A robot's head nods on a fork with two cheeks. One cheek is screwed to the servo's output disc, which sets the head's position. This part is the pivot in the other cheek.

- The cheek is printed nylon, 6.5 mm thick and 26 mm wide, with a reamed 8.05 mm bore.
- On its inner side, 1 mm away, is a 608 ball bearing: bore 8 mm (+0 / −0.008), 7 mm wide.
- The servo stands close behind the bearing, so nothing can support the ring from there.
- The pivot is fitted from outside, after the head is in place.
- Cloth lies about 7 mm outside the cheek.
- Load: half the head, about 4 N, over 25° each way.
- Ten are needed a year, and it should come out again for service.

Pressing a pin into this bearing would push on the balls, since the ring can't be supported from behind. The load is only 4 N and the servo's side already locates the head, so this side may float. I turn the journal to 7.98 mm, an f7 fit, which leaves 0.005 to 0.028 mm in the ring and slides in by hand.

Its length is 14.5 mm: 6.5 through the cheek, 1 across the gap and 7 through the bearing. A 0.5 mm chamfer leads it in.

Something has to keep it there, so it has a flange 19 mm across and 1.5 mm thick on the cheek's outside. Two holes of 2.4 mm on a 14 mm circle take 2.2 × 6.5 mm thread-forming screws, which end 1.5 mm short of the cheek's inner face. The flange just covers their heads, and flange and heads together stand out little more than 3 mm, clear of the cloth.

Alloy steel gives the journal a hard-wearing surface at this size.

The model, in build123d:

```python
"""Pivot stub."""

import math
from functools import cache
from build123d import *

LEAD_IN = 0.5
HORN_PCD = 14
HORN_GRIP = 6.5
BEARING_W = 7
STUB_D, STUB_FLANGE_D, STUB_FLANGE = 7.98, 19, 1.5  # the pivot stub opposite a servo's horn; 8 f7, it slides into its 608 by hand
ADD = Mode.ADD
CUT = Mode.SUBTRACT
DOWN = (0, 0, -1)


def polar(radius, angles):
    return [(radius * math.cos(math.radians(a)), radius * math.sin(math.radians(a))) for a in angles]


def rods(d, spots, way, length, mode=ADD, at=Location()):
    """Round bosses that run from the spots along way."""
    with Locations(*[at * Plane(p, z_dir=way).location for p in spots]):
        Cylinder(d / 2, length, align=(Align.CENTER, Align.CENTER, Align.MIN), mode=mode)


def holes(d, spots, way, depth, sink=0, at=Location()):
    """Holes from the spots along way, countersunk at 90 degrees to the diameter sink."""
    rods(d, spots, way, depth, CUT, at)
    if sink:
        with Locations(*[at * Plane(p, z_dir=way).location for p in spots]):
            Cone(sink / 2, d / 2, (sink - d) / 2, align=(Align.CENTER, Align.CENTER, Align.MIN), mode=CUT)


def turned(outline, mode=ADD):
    """An outline of (radius, z) revolved about z."""
    with BuildSketch(Plane.XZ) as sketch:
        with BuildLine():
            Polyline(*outline, close=True)
        make_face()
    revolve(sketch.sketch, Axis.Z, mode=mode)


def on(spots, z):
    return [(x, y, z) for x, y in spots]


SQUARE = (0, 90, 180, 270)
HORN_SCREWS = polar(HORN_PCD / 2, SQUARE)
STUB_L, STUB_SCREWS = HORN_GRIP + 1 + BEARING_W, HORN_SCREWS[::2]
STUB_OUTLINE = [(STUB_FLANGE_D / 2, -STUB_FLANGE), (STUB_FLANGE_D / 2, 0), (STUB_D / 2, 0), (STUB_D / 2, STUB_L - LEAD_IN), (STUB_D / 2 - LEAD_IN, STUB_L)]


@cache
def make_pivot_stub():
    with BuildPart() as stub:
        turned([(0, -STUB_FLANGE), *STUB_OUTLINE, (0, STUB_L)])
        holes(2.4, on(STUB_SCREWS, 0), DOWN, STUB_FLANGE)
    return stub.part


result = make_pivot_stub()
```
